Design the upper housing that carries a drone's propeller motor at the end of its arm. The origin is where the rotor's vertical axis meets the arm's axis; x points outward.

The arm is a 30 mm carbon tube ending at x = −42. A lower cover meets yours at z = 0, with M3 threads at x = −56 and −76, y = ±21; two more M3 screws come up through it at x = 24, y = ±16. A potted, waterproof speed controller stands in the cover from x = −28 to 16, y = ±16, and rises to z = 0.5. A lamp 38 mm wide lies in the cover's nose, which reaches x = 47; its top is at z = 0. The cover has drain holes.

Two bearings, 22 x 10 x 6 mm, occupy z = 9 to 15 and 24 to 30. The stator has a 27.04 mm bore and lies at z = 14 to 29. The spinning ring, 72 mm across, starts at z = 11.5 and needs an air gap under it. Three motor leads pass down at (−12, 22) in an 8 mm grommet for a 2.5 mm panel.

Loads are 117 N upward and 3.3 N m. Bearing seats must stay tight to 100 °C. It works in rain; 24,000 a year.

One casting can hold tube, stator and bearings in line, and it carries the stator's heat away. A380 is die-cast with 2.5 mm walls and about 2 degrees of draft; then the post and bearing seats are machined. At sharp inside corners die and casting would crack, so these get a radius of 1 mm, save at the tube's end, where it would hold the tube off its seat. The model has it at the post's foot, in the hollow, and outside where the drum meets neck and nose. It leaves the small corners on the clamp's outside, at the feet of the screw bosses and at the post's steps for stator and bearings sharp; for those a note on the drawing asks the die maker for 1 mm, or as much as fits. At the post's steps machining takes the radius away again, so stator and bearings still seat.

The post is 27 mm outside for the stator, with 2.5 mm of wall round the upper bearing. The lower bearing enters from below and bears upward on a shoulder at z = 15, so thrust goes into solid metal. The upper one rests on a shoulder at z = 24. Both seats are bored 0.02 mm under size. Aluminium outgrows steel by about 10 millionths per degree, so on 22 mm that grip lasts for some 90 degrees of warming, to about 110 °C, if the bearing is of full size. But its outer ring may be 0.009 mm small. Then 0.011 mm of grip is left, which ends at about 70 °C, 30 degrees short of the need. A bore tight enough to make this up would grip a full-size ring by as much as 0.04 mm and close the bearing by 0.015 to 0.02 mm, while even C3 play may be only 0.008 mm. So the bores stay, and both outer rings must be set in a retaining compound good for 150 °C; at 100 °C the smallest ring would otherwise be loose by about 0.007 mm. The bearings need C3 play for so tight a seat.

The deck stops at z = 9.5, which leaves a 2 mm slit for air. Along the tube and on to x = −20 the joint face is relieved by 0.5 mm, so the four screws squeeze the tube before the halves meet. Rain can enter by the slit that this leaves, and runs out by the cover's drains.

The model, in CadQuery:

```python
"""Motor mount."""

import math
import cadquery as cq

UP, DOWN = (0, 0, 1), (0, 0, -1)
BOTH = (1, -1)
DRAFT, LEAD_IN = 0.7, 0.5
COVE = 1  # inside corners of the casting; a note on the drawing covers the small ones left sharp here
TUBE_D = 30
TUBE_SHORT = 42
MOTOR_D, CASE_WALL = 72, 2.5
MOUNT_H = 9.5
CLAMP_TO, CLAMP_D, CLAMP_SCREWS, CLAMP_Y, CLAMP_EAR, CLAMP_GAP = -83, 36, (-56, -76), 21, 6, 0.5
CLAMP_GAP_TO = -20
NOSE_X = 47
NOSE_HALF = 23
NOSE_BROW = 2.5
NOSE_SLOPE = 32
NOSE_SCREW = (24, 16)
POST_D, POST_TOP, POST_BORE = 27, 30, 19
BEARING_D = 22
BEARING_W = 6
LOWER_BEARING_Z = 9
BEARING_SEAT = BEARING_D - 0.02  # tight up to 110 C only on a bearing of full size
STATOR_Z = 14
PHASE_HOLE = (-12, 22)
PHASE_HOLE_D = 8


def peg(at, way, d, length, draft):
    """A pin, boss or hole that narrows along its way."""
    tip = d / 2 - length * math.tan(math.radians(draft))
    return cq.Workplane(obj=cq.Solid.makeCone(d / 2, tip, length, cq.Vector(*at), cq.Vector(*way)))


def rectangle(x0, x1, y0, y1):
    return [(x0, y0), (x1, y0), (x1, y1), (x0, y1)]


def drafted(outline, height, draft=DRAFT):
    """A prism that narrows upwards from z = 0."""
    return cq.Workplane("XY").polyline(outline).close().extrude(height, taper=draft)


def near_axis(r, low, high):
    """Picks the edges whose middles lie within a radius of the rotor's axis and between two heights."""
    def picks(edge):
        middle = edge.positionAt(0.5)
        return math.hypot(middle.x, middle.y) < r and low < middle.z < high
    return picks


CLAMP_HOLES = [(x, s * CLAMP_Y) for x in CLAMP_SCREWS for s in BOTH]
NOSE_HOLES = [(NOSE_SCREW[0], s * NOSE_SCREW[1]) for s in BOTH]
CASE_NECK = [(-20, -27), (-20, 27), (-47, 18.5), (-47, -18.5)]
CASE_NOSE = [(20, -NOSE_HALF - 2), (NOSE_X, 1 - NOSE_HALF), (NOSE_X, NOSE_HALF - 1), (20, NOSE_HALF + 2)]
UPPER_BEARING_Z = POST_TOP - BEARING_W
CAST_DRAFT = 2


def under_brow(wall=0):
    """What lies under the slope over the lamp."""
    return (
        cq.Workplane("XY")
        .box(120, 80, 80)
        .translate((-20, 0, -40 - wall))
        .rotate((0, 0, 0), (0, 1, 0), NOSE_SLOPE)
        .translate((NOSE_X, 0, NOSE_BROW))
    )


room = MOUNT_H - CASE_WALL

# Drum, neck and nose
mount = (
    peg((0, 0, 0), UP, MOTOR_D, MOUNT_H, CAST_DRAFT)
    .union(drafted(CASE_NECK, MOUNT_H, CAST_DRAFT))
    .union(drafted(CASE_NOSE, MOUNT_H, CAST_DRAFT).intersect(under_brow()))
)
mount = mount.edges().filter(near_axis(MOTOR_D / 2, 1, MOUNT_H - 1)).fillet(COVE)  # where the drum meets neck and nose

# Half of the tube clamp, with its ears
clamp = (
    cq.Workplane("YZ", origin=(CLAMP_TO - 1, 0, 0))
    .circle(CLAMP_D / 2)
    .extrude(-CLAMP_TO)
    .intersect(drafted(rectangle(CLAMP_TO, 4 - TUBE_SHORT, -25, 25), 25, CAST_DRAFT))
)
mount = mount.union(clamp).union(
    drafted(rectangle(CLAMP_SCREWS[1], CLAMP_SCREWS[0], -CLAMP_Y - 3, CLAMP_Y + 3), 3.5, CAST_DRAFT)
)
for x, y in CLAMP_HOLES:
    mount = mount.union(peg((x, y, 0), UP, 9.4, CLAMP_EAR, CAST_DRAFT))

# Pockets
drum_pocket = peg((0, 0, 0), UP, MOTOR_D - 2 * CASE_WALL, room, 3).faces(">Z").edges().fillet(COVE)
neck_pocket = (
    drafted([(-20, -23.5), (-20, 23.5), (-TUBE_SHORT - 2, 12.5), (-TUBE_SHORT - 2, -12.5)], room - 0.2, 3)
    .edges("not <Z")
    .fillet(COVE)
)  # it opens inside the tube's seat
nose_pocket = (
    cq.Workplane("XY")
    .polyline(CASE_NOSE)
    .close()
    .offset2D(-CASE_WALL, "intersection")
    .extrude(room - 0.2, taper=3)
    .intersect(under_brow(CASE_WALL))
    .edges("not <Z")
    .fillet(COVE)
)
tube_seat = (
    cq.Workplane("YZ", origin=(CLAMP_TO - 2, 0, 0))
    .circle(TUBE_D / 2)
    .extrude(-CLAMP_TO)
    .intersect(drafted(rectangle(CLAMP_TO - 5, 0.8 - TUBE_SHORT, -25, 25), 25, 3))
)
mount = mount.cut(drum_pocket).cut(neck_pocket).cut(nose_pocket).cut(tube_seat)
for x, y in NOSE_HOLES:
    mount = mount.union(peg((x, y, room + 1), DOWN, 9, room + 1, 3))

# Post
mount = mount.union(peg((0, 0, MOUNT_H), UP, POST_D + 4, STATOR_Z - MOUNT_H, CAST_DRAFT))
mount = mount.edges().filter(near_axis(POST_D / 2 + 3, MOUNT_H - 1, MOUNT_H + 1)).fillet(COVE)  # the post's foot
mount = mount.union(
    cq.Workplane("XY", origin=(0, 0, STATOR_Z))
    .circle(POST_D / 2)
    .extrude(POST_TOP - STATOR_Z)
    .edges(">Z")
    .chamfer(LEAD_IN)
)

mount = mount.cut(drafted(rectangle(CLAMP_TO - 1, CLAMP_GAP_TO, -MOTOR_D / 2, MOTOR_D / 2), CLAMP_GAP))  # so that the screws squeeze the tube
mount = mount.cut(peg((*PHASE_HOLE, room), UP, PHASE_HOLE_D, CASE_WALL, 3))
for x, y in CLAMP_HOLES:
    mount = mount.cut(peg((x, y, CLAMP_EAR), DOWN, 3.9, CLAMP_EAR, 2.5))

# Bearing seats with their lead-ins, and the bore between them
seat, bore = BEARING_SEAT / 2, POST_BORE / 2
bearings = (
    cq.Workplane("XZ")
    .polyline([
        (0, room),
        (seat + LEAD_IN, room),
        (seat, room + LEAD_IN),
        (seat, LOWER_BEARING_Z + BEARING_W),
        (bore, LOWER_BEARING_Z + BEARING_W),
        (bore, UPPER_BEARING_Z),
        (seat, UPPER_BEARING_Z),
        (seat, POST_TOP - LEAD_IN),
        (seat + LEAD_IN, POST_TOP),
        (0, POST_TOP),
    ])
    .close()
    .revolve(360, (0, 0, 0), (0, 1, 0))
)
mount = mount.cut(bearings)
mount = mount.cut(cq.Workplane("XY").pushPoints(NOSE_HOLES).circle(3 / 2).extrude(MOUNT_H))

result = mount
```
